A 7.3 kg workshop unit is carried by a handle on its 1.2 mm sheet-steel roof. Left alone, the roof would dish at the handle's two screws. This part lies against the roof's inside and spreads the pull toward the folded edges.

- Handle screws: two M5 on the roof's centreline, 125 mm apart, into pressed-in nuts that need 6.4 mm holes.
- Pull: 290 N upward in all, four times the weight.
- The roof's flat is 104 mm wide inside, between its two bends.
- Room along the roof: 204 mm between the end panels' flanges, with the handle's middle 99 mm behind the front flange.
- Wires, mains among them, pass 18 mm below the roof, which is earthed and painted.
- Dry indoor air, out of sight.
- 3,000 a year.

Each screw pulls with 145 N, and a plain plate under the roof would bend with it. I fold a channel from 1.2 mm galvanised sheet, 170 long and 80 wide, with rims 10 mm deep along both long edges. The rims raise the section's second moment from about 12 to 580 mm⁴, so the channel lifts as one beam and presses on the roof over its whole length.

At 80 mm wide, its flat bears to within 14 mm of the roof's bends, where the cover is stiff. The rims point down, away from the roof, and stay clear of the wires. The length overlaps each screw by 22.5 mm and leaves both end flanges free.

Two 6.4 mm holes take the pressed-in nuts, so nobody has to hold a nut inside the cover. Galvanised sheet needs no paint here.

The handle's screws can be touched from above and end in this channel. Against a fully painted roof it would have no sure earth, and a loose mains wire could make them live. So I ask the cover's designer to mask the roof's inside for 40 mm across round each screw hole, and the screws clamp zinc to bare, earthed steel. Patches that wide let the two sheets give by the paint's thickness and meet, and the channel still covers them. Spring washers under the screws' heads keep up the pressure as the plastic handle creeps.

The part in build123d (millimetres):

```python
"""Roof stiffener, drawn upside down: z = 0 lies against the roof, and the rims point down in use. The origin is midway between the screws."""

import math
from build123d import *

SIDES = (-1, 1)
CLINCH_HOLE = 6.4
SHEET, BEND_R = 1.2, 1.2
COLLAR_H = 1.3  # only lengthens the cutter for the holes
CARRY_SCREWS = 125
STIFFENER_L, STIFFENER_W, STIFFENER_RIM = 170, 80, 10


def folded(*corners):
    """The section of a folded sheet; the corners of its outer face run anticlockwise."""
    at, *rest = map(Vector, corners)
    with BuildSketch(mode=Mode.PRIVATE) as section:
        with BuildLine():
            for corner, onward in zip(rest, rest[1:]):
                before, after = (corner - at).normalized(), (onward - corner).normalized()
                setback = (BEND_R + SHEET) * math.tan(math.radians(before.get_angle(after) / 2))
                Line(at, corner - before * setback)
                at = corner + after * setback
                TangentArc(corner - before * setback, at, tangent=before)
            Line(at, rest[-1])
            offset(amount=SHEET, side=Side.LEFT)
        make_face()
    return section.sketch


def pierce(places, d):
    """Holes through one thickness of sheet."""
    with Locations(*places):
        Cylinder(d / 2, 2 * (SHEET + COLLAR_H), mode=Mode.SUBTRACT)


def tray(z, wide, rim, start, end):
    """A floor with a rim folded up along each side."""
    section = folded((-wide / 2, z + rim), (-wide / 2, z), (wide / 2, z), (wide / 2, z + rim))
    extrude(Plane.YZ.offset(start) * section, amount=end - start, dir=(1, 0, 0))


with BuildPart() as channel:
    tray(0, STIFFENER_W, STIFFENER_RIM, -STIFFENER_L / 2, STIFFENER_L / 2)  # never painted: its zinc earths the handle's screws to the roof
    pierce([(s * CARRY_SCREWS / 2, 0, 0) for s in SIDES], CLINCH_HOLE)

result = channel.part
```
